Lay out the bare processor board of a school robot; 2,000 a year. It takes Uno-pattern add-ons, so the outline is theirs: 68.58 x 53.34 mm with the stepped nose. Positions are (along, across) from the rear corner beside the power socket.

- Socket strips, 2.54 pitch, centred: 10-pole (30.23, 50.8), 8-pole (54.61, 50.8), 8-pole (36.83, 2.54), 6-pole (57.15, 2.54).
- USB-B: mouth at (-6.3, 38.1).
- Power socket, 9 wide and 14.5 long: mouth at (-2.8, 7.62).
- Three buttons and a 2 x 4 header, placed freely.
- Radio module underneath: its antenna, 18 wide and 6 long, reaches the front edge centred at 21.4 across and wants no board over it.

Four M3 screws with 5.5 heads hold the board on pillars. Standard holes are (13.97, 2.54), (15.24, 50.8), (66.04, 7.62) and (66.04, 35.56). The deck below can be drilled to suit small shifts.

Outline and strips are given, so the work lies in the screws and the antenna. The board is 1.6 mm FR4, etched, drilled and routed.

At the standard rear holes a 5.5 mm head fouls its neighbour on both sides. The power socket ends 11.7 mm along, but the head at 13.97 would reach back to 11.22. The ten-pole strip starts at 17.53, but the head at 15.24 would reach 17.99. The hole beside the socket therefore moves to 14.7 mm, where the head clears the socket by 0.25 mm. The hole at 50.8 across moves to 14.2 mm, where the head clears the strip by 0.58 mm and the nearest button by 0.69 mm. At 14.7 mm, in line with the other, it would clear the strip by just under 0.1 mm. That is too little: an M3 screw can shift 0.1 mm in its 3.2 mm hole, so its head could touch the strip. The deck's designer is asked to drill the two holes below at the same 14.7 and 14.2 mm. The front pair stays standard.

A notch 20 mm wide and 6.6 mm deep frees the antenna. It fits between the front screw holes and leaves at least 2.1 mm of board beside each. Its inner corners have a 1 mm radius.

The buttons go near the rear edge and the 2 x 4 header near the six-pole strip.

The part in CadQuery (millimetres):

```python
"""Controller. The underside is z = 0, the middle of the width x = 0 and the rear edge y = -36.7; "along" runs to +y and "across" to -x."""

import cadquery as cq

SIDES = (-1, 1)
M3_HOLE = 3.2
BOARD_T = 1.6
ROUTER_R = 1
PITCH = 2.54
USB_PINS = [(1.25, 14.9, 0.9), (-1.25, 14.9, 0.9), (-1.25, 12.9, 0.9), (1.25, 12.9, 0.9), (-6, 10.2, 2.3), (6, 10.2, 2.3)]
BARREL_PINS = [(0, 13.7, 2.6), (0, 7.7, 2.6), (4.7, 10.7, 2.6)]
BUTTON_PINS = [(i * 3.25, 0, 1) for i in SIDES]


def seat(x, y, turn=0):
    """A part's place on the upper face of its board."""
    return cq.Location((x, y, BOARD_T), (0, 0, 1), turn)


def row_pins(count, rows=1):
    return [((k - (count - 1) / 2) * PITCH, (r - (rows - 1) / 2) * PITCH, 1) for k in range(count) for r in range(rows)]


def holes_of(seats, pins):
    """(x, y, drill) on the board for the pins of parts at those seats."""
    return [(*(place * cq.Location((x, y, 0))).toTuple()[0][:2], drill) for place in seats for x, y, drill in pins]


UNO_W, UNO_L, UNO_REAR = 53.34, 68.58, -36.7


def uno(along, across):
    """A point of the Uno layout, measured from the corner at the barrel socket."""
    return UNO_W / 2 - across, UNO_REAR + along


UNO_SOCKET_HOLE, UNO_STRIP_HOLE = 14.7, 14.2  # an M3 head clears the barrel socket by 0.25 and the green (ten-pole) strip by 0.58
UNO_HOLES = [uno(UNO_SOCKET_HOLE, 2.54), uno(UNO_STRIP_HOLE, 50.8), uno(66.04, 7.62), uno(66.04, 35.56)]
ANTENNA_FROM, ANTENNA_ACROSS, ANTENNA_W = 62, 21.4, 20
UNO_NOSE = [uno(66.04, 0), uno(66.04, 2.54), uno(UNO_L, 5.08), uno(UNO_L, 37.85), uno(66.04, 40.39), uno(66.04, 51.82), uno(64.52, UNO_W)]
UNO_OUTLINE = [uno(0, UNO_W), uno(0, 0), *UNO_NOSE]
STRIPS = {"Green": (10, uno(30.23, 50.8)), "Yellow": (8, uno(54.61, 50.8)), "Red": (8, uno(36.83, 2.54)), "Blue": (6, uno(57.15, 2.54))}
USB_SEAT, BARREL_SEAT = seat(*uno(-6.3, 38.1)), seat(*uno(-2.8, 7.62))
CONTROLLER_BUTTONS = [seat(*uno(5.1, 51), 90), seat(*uno(8.6, 46.8), 90), seat(*uno(4.8, 14.6), 90)]
PORT_SEAT = seat(*uno(54.3, 6.8), 90)
PIN_HOLES = (
    [h for count, at in STRIPS.values() for h in holes_of([seat(*at, 90)], row_pins(count))]
    + holes_of([USB_SEAT], USB_PINS) + holes_of([BARREL_SEAT], BARREL_PINS)
    + holes_of(CONTROLLER_BUTTONS, BUTTON_PINS) + holes_of([PORT_SEAT], row_pins(4, 2))
)


def drill(body, holes):
    """Takes round holes (x, y, diameter) out of the board."""
    for d in sorted({h[2] for h in holes}):
        points = [h[:2] for h in holes if h[2] == d]
        body = body.faces(">Z").workplane(origin=(0, 0, 0)).pushPoints(points).hole(d)
    return body


def sized(points, d):
    return [(x, y, d) for x, y in points]


# the radio module's antenna lies under this notch
notch = (
    cq.Workplane("XY")
    .center(*uno(UNO_L, ANTENNA_ACROSS))
    .rect(ANTENNA_W, 2 * (UNO_L - ANTENNA_FROM))
    .extrude(BOARD_T)
    .edges("|Z")
    .fillet(ROUTER_R)
)

board = cq.Workplane("XY").polyline(UNO_OUTLINE).close().extrude(BOARD_T).cut(notch)
board = drill(board, sized(UNO_HOLES, M3_HOLE) + PIN_HOLES)

result = board
```
